Closes the rear of a mobile robot's base and carries its controls. Positions, seen from behind: x from the centre line, z from the floor.
- Frame posts: M4 threads at x = ±296, z = 168 and 396.
- Side panels: outer faces at x = ±313, lower edges at z = 40. The deck's underside is at z = 446, and it overhangs the frame by 4 mm. Its corners are rounded to 12 mm.
- Reset button at x = −200, main switch at −90 and charging socket at 90, all at z = 365. Each has a 22 mm barrel and two M3 screws 24 mm to either side.
- A scanner bracket sits outside on the right. Its M4 screws pass through to the post at x = 296, z = 267 and 297. Its cables enter at x = 263, z = 230 in a grommet for an 18 mm hole.
- Indoors; pushed and kicked now and then.
- Five a year.

All the neighbours lie in one plane, so the panel is a flat sheet with no bends. It is laser cut from 2 mm 5052 aluminium, holes included, and powder coated white. At five a year that needs no tool at all.

It measures 626 × 406 mm. The sides cover the edges of the side panels, the foot lines up with theirs at 40 mm, and the top meets the deck. At 2 mm thick it stays 2 mm inside the deck's overhang, except at the two top corners: the deck is rounded there, and the panel stands out from under it by 2 mm. A radius of 6 mm on the deck instead of 12 would cover them.

Four 4.5 mm holes fix it to the posts. Two more let the scanner bracket's screws reach the right post, so the bracket clamps through the sheet onto the post and the sheet doesn't carry the scanner. The bracket must therefore come off before the panel. The controls get 22.5 mm holes with a pair of 3.4 mm holes each, and the cables an 18 mm hole.

CAD program (CadQuery, mm):

```python
"""Rear panel."""

import cadquery as cq

CLEAR = {2.5: 2.9, 3: 3.4, 4: 4.5, 5: 5.5, 6: 6.6, 8: 9}  # ISO 273 clearance holes
DECK_Z = 450
DECK_HALF = 315
DECK_THICK = 4
FLOOR_Z = 110
FLOOR_THICK = 8
PANEL_THICK = 2
INSET = 4
SKIRT_Z = 40
FRAME_TUBE = 30
FRAME_HALF = DECK_HALF - INSET
FRAME_LOW = FLOOR_Z + FLOOR_THICK
FRAME_TOP = DECK_Z - DECK_THICK
ROUTER_HOLE_D = 18
FITTING_SCREWS, REAR_FITTINGS = 24, {"Reset button": (-200, 365), "Main switch": (-90, 365), "Charging socket": (90, 365)}
BRACKET_SCREWS = (-15, 15)
SCANNER_WAY = (263, 230)


def both(half):
    return -half, half


POST_LONG = FRAME_TOP - FRAME_LOW - 2 * FRAME_TUBE
LOW_RAIL_X = FRAME_HALF - FRAME_TUBE / 2
BRACKET_BOLTS = [(LOW_RAIL_X, (FRAME_LOW + FRAME_TOP) / 2 + z) for z in BRACKET_SCREWS]
END_PANEL_SCREWS = [(x, (FRAME_LOW + FRAME_TOP) / 2 + z) for x in both(LOW_RAIL_X) for z in both(POST_LONG / 2 - 20)]


def end_panel(low):
    """Drawn flat: y is the height. A scanner's screws and cables pass it."""
    return (
        cq.Workplane("XY")
        .box(2 * (FRAME_HALF + PANEL_THICK), FRAME_TOP - low, PANEL_THICK, centered=(True, False, False))
        .translate((0, low, 0))
        .edges("|Z")
        .fillet(2)
        .faces(">Z")
        .workplane(origin=(0, 0, PANEL_THICK))
        .pushPoints(END_PANEL_SCREWS + BRACKET_BOLTS)
        .hole(CLEAR[4])
        .pushPoints([SCANNER_WAY])
        .hole(ROUTER_HOLE_D)
    )


panel = (
    end_panel(SKIRT_Z)
    .faces(">Z")
    .workplane(origin=(0, 0, PANEL_THICK))
    .pushPoints(list(REAR_FITTINGS.values()))
    .hole(22.5)
    .pushPoints([(x + u, z) for x, z in REAR_FITTINGS.values() for u in both(FITTING_SCREWS)])
    .hole(CLEAR[3])
)

result = panel
```
